An inductive switch tells a welding clamp's controller that the toggle has locked. It is an M5 × 0.5 barrel, 18 mm long, held by two nuts of 7 mm across flats. Your piece holds it in a pocket of the head and lets its gap be set to 0.4 mm.

Datum: the barrel's axis, which lies along the stroke, 6.5 mm inward of a flat ledge. The ledge has two M2 threads, 8.5 mm above the axis, 5.5 and 11.5 mm forward of the holding face's rear side. A moving foot passes 11.5 mm inward of the ledge.

The pocket leaves room from 1 mm behind that holding face to 16 mm in front, and from 5 mm below the axis to 15 above. At the holding face the ledge's wall is 2 mm thick. The opening through it, which the holding face passes, ends 5 mm above the axis, and its rear corners are rounded to 3 mm. Inward of that wall there is free room to the rear for a nut and the barrel, whose target stands 5.4 mm behind the holding face's rear side. A cover lies 4.5 mm outside the ledge. Expect vibration, grease and dust. 1,000 a year.

A small angle does this: the foot lies on the ledge and the leg reaches inward to hold the barrel. It is laser-cut from 1 mm DC01, bent once and zinc plated.

The leg is 8 mm wide with a 5.2 mm hole, and the two nuts clamp it between them. It ends 10.5 mm inward of the ledge, so the moving foot passes with 1 mm to spare.

Setting the gap needs movement along the stroke. The foot therefore has two slots, 2.4 mm wide with 1.6 mm between end centres, which allow 0.8 mm each way from the middle. Rearward, though, the opening's rounded corners stop the leg sooner: its edge starts 2 mm from the corner's centre both ways, so it touches after √(3² − 2²) − 2 = 0.24 mm. The nuts must therefore hold the barrel with its face 5.3 mm behind the leg's rear side. A gap of 0.4 mm then puts the foot 0.3 mm forward of the middle, with 0.5 mm left each way. The barrel's nuts can stay tight meanwhile.

The foot is 15 mm long and extends to one side, so both M2 screws stand beside the barrel, where a key reaches them from outside. Their 2 mm heads stay under the cover.

The part in FreeCAD (millimetres):

```python
"""Switch bracket. x runs forward from the leg's rear side, y down from the barrel's axis, z inward from the foot's outer face; the axis is at z = 7.5."""

import math
import FreeCAD as App
import Part
from FreeCAD import Vector

CLEARANCE = {2: 2.4, 2.5: 2.9, 3: 3.4, 5: 5.5, 6: 6.6, 8: 9}
SHUT_Y = -13  # barrel's axis: 13 outward of the head's middle plane
SWITCH_Y = 19.5  # ledge for the bracket: this far outward of the same plane
BRACKET_T = 1
BRACKET_W = 8
BRACKET_HOLE = 5.2
BRACKET_FOOT = [(6, -BRACKET_W / 2), (6, 5.5, 1), (15, 5.5, 1), (15, 11.5, 2), (2 * BRACKET_T, 11.5, 1)]  # from the barrel's axis
BRACKET_SCREWS, BRACKET_SET = [(5.5, 8.5), (11.5, 8.5)], 1.6  # slots along the stroke
X = Vector(1, 0, 0)


def rounded_path(corners):
    """Lines through the corners (u, v), with an arc at each corner (u, v, radius)."""
    spots, runs = [Vector(c[0], c[1], 0) for c in corners], []
    for k, (corner, spot) in enumerate(zip(corners, spots)):
        if len(corner) == 2:
            runs.append((spot,))
            continue
        back, on = (spots[k - 1] - spot).normalize(), (spots[(k + 1) % len(spots)] - spot).normalize()
        half, radius = back.getAngle(on) / 2, corner[2]
        crown = spot + (back + on).normalize() * (radius * (1 / math.sin(half) - 1))
        reach = radius / math.tan(half)
        runs.append((spot + back * reach, crown, spot + on * reach))
    return joined(runs)


def joined(runs):
    edges = []
    for k, run in enumerate(runs):
        if len(run) == 3:
            edges.append(Part.Arc(*run).toShape())
        following = runs[(k + 1) % len(runs)][0]
        if (following - run[-1]).Length > 1e-6:
            edges.append(Part.LineSegment(run[-1], following).toShape())
    return Part.Wire(edges)


def outline(corners):
    return Part.Face(rounded_path(corners))


def angle_section(thickness, foot, leg):
    """Bent sheet from its outer corner: the foot along +u, the leg along +v."""
    return outline([(foot, 0), (foot, thickness), (thickness, thickness, thickness), (thickness, leg), (0, leg), (0, 0, 2 * thickness)])


def slot(u, v, length, width):
    """Slot along x, with its middle at (u, v) and length between the arcs' centres."""
    a, r = length / 2, width / 2
    return Part.Face(joined([
        (Vector(u + a, v - r, 0), Vector(u + a + r, v, 0), Vector(u + a, v + r, 0)),
        (Vector(u - a, v + r, 0), Vector(u - a - r, v, 0), Vector(u - a, v - r, 0)),
    ]))


BRACKET_AXIS = SWITCH_Y + BRACKET_T + SHUT_Y  # the barrel's axis from the foot's outer face
BRACKET_LEG = BRACKET_AXIS + BRACKET_W / 2


def bracket_foot():
    up = Vector(0, 0, BRACKET_T)
    foot = outline([(2 * BRACKET_T, BRACKET_W / 2), *[(u, -v, *rest) for u, v, *rest in BRACKET_FOOT]]).extrude(up)
    for u, v in BRACKET_SCREWS:
        foot = foot.cut(slot(u, -v, BRACKET_SET, CLEARANCE[2]).extrude(up))
    return foot


section = angle_section(BRACKET_T, 3 * BRACKET_T, BRACKET_LEG)
section.rotate(Vector(0, 0, 0), X, 90)
section.translate(Vector(0, BRACKET_W / 2, 0))
bracket = section.extrude(Vector(0, -BRACKET_W, 0))
bracket = bracket.fuse(bracket_foot()).removeSplitter()
bracket = bracket.cut(Part.makeCylinder(BRACKET_HOLE / 2, BRACKET_T, Vector(0, 0, BRACKET_AXIS), X))

result = bracket
Part.show(result)
```
